Each end of a subsea winch drum runs in a pillow block above a steel frame beam. We need the seat between block and beam.

- Block: foot 70 × 320 mm, 30 mm thick at its bolts; two M20 bolts, 260 mm apart along the beam and centred under the drum's axis, which lies 110 mm above the foot.
- Beam: S355 box section, 100 mm wide, with 10 mm walls and outer corners of 12 mm radius. Its height can be set to suit the seat.
- Load at winch stall: 42 kN along the beam at the axis, either block.
- The bolts go in from above; there is no access inside the beam.
- Sea water, painted frame. Two a year.

The beam's 10 mm wall is too thin for an M20 thread, and a nut can't be reached inside it. So the thread goes into a separate plate welded on top.

The pad is S355, like the beam, laser-cut from 25 mm plate and then drilled in a jig for its two threads, 260 mm apart. An M20 × 50 bolt passes the 30 mm foot and holds in 20 mm of thread, without touching the beam below.

At stall the load tips the block: 42 kN × 110 mm over the 290 mm from its toe to the far bolt is about 16 kN of pull, which that thread carries easily.

The pad is as wide as the beam, 100 mm. Along its sides the welds fill the grooves over the beam's rounded corners, and a fillet closes each end. At 340 mm long it stands 10 mm past the foot at each end.

The part in CadQuery (millimetres):

```python
"""Block pad."""

import cadquery as cq

SIDES = (1, -1)  # toward either end of the pad, along the beam
BLOCK_BOLT_Y = 130
BLOCK_PAD = (100, 340, 25)


def flat_plate(size, radius=10):
    """A round-cornered plate that hangs below z = 0."""
    wide, high, thick = size
    return (
        cq.Workplane("XY")
        .box(wide, high, thick, centered=(True, True, False))
        .translate((0, 0, -thick))
        .edges("|Z")
        .fillet(radius)
    )


pad = flat_plate(BLOCK_PAD).cut(
    cq.Workplane("XY")
    .pushPoints([(0, s * BLOCK_BOLT_Y) for s in SIDES])
    .circle(20 / 2)
    .extrude(-BLOCK_PAD[2])
)

result = pad
```
